A robot charges through two metal strips on its round rear, one above the other. Each strip needs a support that insulates it from the steel plate behind.

- Strip: 145 × 22 mm with round ends, 1.9 mm thick, inner radius 286 mm about an upright axis.
- An M8 stud runs from the strip's middle through the plate, where nuts pull it tight. A flanged nylon bush in the plate's 12.4 mm hole keeps stud and nuts off the steel.
- The plate's rear face lies 222 mm behind the axis. It has M4 nuts 83 mm to each side of the strip's middle, at its height.
- The strips' centres are 42 mm apart in height.
- The support passes a window in the cover, 148 × 25 mm.
- 24 V, 30 A for hours; a poor contact can get hot. Splash.
- Two per robot, 3,000 a year.

30 A across a worn contact can heat the strip, so I want a plastic that insulates, stays stiff when warm and does not feed a flame: PBT with 30 % glass, rated V0. It is injection moulded.

The shape is a hollow box with a 2.5 mm wall, open toward the plate. It bridges the 64 mm between plate and strip. Its front is curved to 286 mm radius, so the strip lies on it over its whole area. An 8.5 mm hole in the middle passes the stud, whose nuts clamp strip, box and plate together.

Two ribs, one on each side of the stud, join the box's top and bottom and run from the front wall back to the plate. Without them nothing would back the front wall at the stud, and it would span 17 mm between the box's top and bottom. A nut tightened to 10 N m, as M8 invites, pulls with about 6 kN and would break it. Even 0.5 N m, about 310 N, would be no safe limit. Of 17 mm of the wall's length the stud's hole leaves 8.5, and with no help from the strip that gives 310 × 17 / 4 ÷ (8.5 × 2.5² / 6) = 149 MPa; the plastic bears about 120, and less when hot.

The ribs are 2.5 mm thick at the plate and grow to 3.6 mm at the front wall by 0.5° of draft. There they stand within 0.5 mm of the hole's sides, so the strip presses almost straight on them. In them even 6 kN gives only 6,000 ÷ (2 × 2.5 × 17) = 71 MPa. The nylon bush still limits the nut that clamps the box to 2 N m: about 1,250 N on some 40 mm² of nylon, or 31 MPa. A spanner must hold this nut while the second one is tightened on the cable's ring. The assembly drawing must say both.

The outline is 145 × 22 mm at the front and grows to 148.4 × 25.4 mm at the plate by 1.5° of draft. That keeps more than 1 mm free all round in the cover's window and 16 mm between the two boxes. Two ears, 2.5 mm thick, take the M4 screws and stop the box from turning.

CAD program (CadQuery, mm):

```python
"""Contact carrier."""

from math import radians, tan
import cadquery as cq

DRAFT = 1.5
DOCK_Y = -222  # rear face of the plate that carries them
CONTACT_W = 145
CONTACT_H = 22
CONTACT_R = 286
INSIDE_R = 1.5
CARRIER_EAR_X = 83
RIB_X = 6.5  # middle of each rib, close beside the stud's hole
RIB_T = 2.5  # at the plate
RIB_DRAFT = 0.5
SIDES = (-1, 1)


def rear_plane(y):
    """Seen from behind: x to the right, y up, the normal toward the rear."""
    return cq.Workplane("XZ", origin=(0, y, 0))


def pairs(*points):
    return [(s * x, y) for x, y in points for s in SIDES]


CARRIER_EARS = pairs((CARRIER_EAR_X, 0))


def carrier_form(inset=0):
    depth = CONTACT_R + DOCK_Y
    grow = 2 * depth * tan(radians(DRAFT)) - 2 * inset
    form = (
        rear_plane(DOCK_Y)
        .slot2D(CONTACT_W + grow, CONTACT_H + grow)
        .extrude(depth + 1, taper=DRAFT)
        .intersect(cq.Workplane("XY").cylinder(60, CONTACT_R - inset))
    )
    if inset:
        form = form.faces("<Y").edges().fillet(INSIDE_R)
    return form


def carrier_room():
    """The box's hollow, parted by two ribs that carry the nut's pull from the front wall to the plate."""
    ribs = (
        rear_plane(DOCK_Y)
        .pushPoints(pairs((RIB_X, 0)))
        .rect(RIB_T, 2 * CONTACT_H)
        .extrude(CONTACT_R + DOCK_Y, taper=-RIB_DRAFT)
    )
    return carrier_form(2.5).cut(ribs)


def screw_ears(holes):
    lugs = (
        rear_plane(DOCK_Y)
        .pushPoints([(x - 2 * x / abs(x), z) for x, z in holes])
        .rect(17, 12)
        .extrude(2.5)
        .edges("|Y")
        .fillet(2)
    )
    return lugs.cut(rear_plane(DOCK_Y).pushPoints(holes).circle(2.25).extrude(2.5))


stud_hole = rear_plane(5 - CONTACT_R).circle(4.25).extrude(10)

carrier = (
    carrier_form()
    .cut(carrier_room())
    .union(screw_ears(CARRIER_EARS))
    .cut(stud_hole)
)

result = carrier
```
